An air manifold with G1/8 ports sits behind a 6 mm wall, and speed controllers with a G1/4 male thread have to be connected from outside. Measured from the manifold's end face, the port's thread is 8 mm deep, its 1 mm sealing ring is 10 x 14 mm, and the wall's outer face is at 6.2 mm with a 15 mm hole.

The controller's thread reaches 6 mm into the adapter and seals on a ring of 13.3 x 16.5 mm. A second port, fitted alike, is 24 mm away. Controllers come off before every 150 °C bake, and the adapter must stay tight meanwhile. Air at 0.49 MPa needs a passage of at least 3 mm. With two to a valve, we use 800 a year.

The adapter has to reach through the wall and then grow to hold a larger thread. A 14 mm neck, 5.5 mm long, passes the 15 mm hole and presses on the sealing ring. With the ring, that puts the hexagon 0.3 mm outside the wall, so the joint tightens on the ring and not on the wall.

The hexagon is 18 mm across flats. That leaves 2.4 mm of wall around the G1/4 thread and covers its sealing ring. Its corners measure 20.8 mm, so two adapters 24 mm apart can both turn. It also takes a spanner that holds the adapter while a controller is unscrewed.

The G1/8 stud is 7 mm long, 1 mm short of the port's thread even without the ring, with a relief at its root. The G1/4 thread is 9 mm deep and a 5 mm bore joins the two.

It is turned from C360 hexagon bar, which cuts quickly and needs no milling, and plated with 5 µm of nickel.

The part in OpenSCAD (millimetres):

```openscad
// Port adapter. z = 0 is the neck's face on the sealing ring, 1 mm outside the manifold's end face; +Z points outward.

$fn = 96;

G18 = 9.728;   // ISO 228 G1/8 and G1/4, each on a sealing ring
G14 = 13.157;
MAIN_D = 5;
ADAPTER_AF = 18;  // across flats
ADAPTER_HEX = 14;
ADAPTER_NECK = [14, 5.5];  // diameter, length
ADAPTER_STUD = 7;
ADAPTER_TAP = 9;  // ISO 16030 port
ADAPTER_RELIEF = [8.4, 1.5];  // root diameter, width
STUD_CHAMFER = 0.5;
G14_PITCH = 1.337;
G14_CORE = 11.8;
eps = 0.01;

neck_d = ADAPTER_NECK[0];
neck = ADAPTER_NECK[1];

function core_depth(depth, pitch) = depth + 3 * pitch;

// Hole going down from z = 0
module drill(d, depth) {
    translate([0, 0, -depth])
        cylinder(d = d, h = depth + eps);
}

module tap(d, depth, core, pitch) {
    drill(d, depth);
    drill(core, core_depth(depth, pitch));
}

// Hexagon with its upper corners turned off at 45 degrees
module hex_body() {
    intersection() {
        cylinder(r = ADAPTER_AF / 2 / cos(30), h = ADAPTER_HEX, $fn = 6);
        cylinder(r1 = ADAPTER_AF / 2 + ADAPTER_HEX - 0.2,
                 r2 = ADAPTER_AF / 2 - 0.2, h = ADAPTER_HEX);
    }
}

// Neck and chamfered stud, with the thread relief under the neck
module neck_and_stud() {
    rotate_extrude()
        polygon([
            [0, -ADAPTER_STUD],
            [G18 / 2 - STUD_CHAMFER, -ADAPTER_STUD],
            [G18 / 2, -ADAPTER_STUD + STUD_CHAMFER],
            [G18 / 2, -ADAPTER_RELIEF[1]],
            [ADAPTER_RELIEF[0] / 2, -ADAPTER_RELIEF[1]],
            [ADAPTER_RELIEF[0] / 2, 0],
            [neck_d / 2, 0],
            [neck_d / 2, neck + eps],
            [0, neck + eps]
        ]);
}

module adapter() {
    difference() {
        union() {
            translate([0, 0, neck])
                hex_body();
            neck_and_stud();
        }
        translate([0, 0, -ADAPTER_STUD - eps])
            cylinder(d = MAIN_D, h = ADAPTER_STUD + neck + ADAPTER_HEX + 2 * eps);
        translate([0, 0, neck + ADAPTER_HEX])
            tap(G14, ADAPTER_TAP, G14_CORE, G14_PITCH);
    }
}

adapter();
```
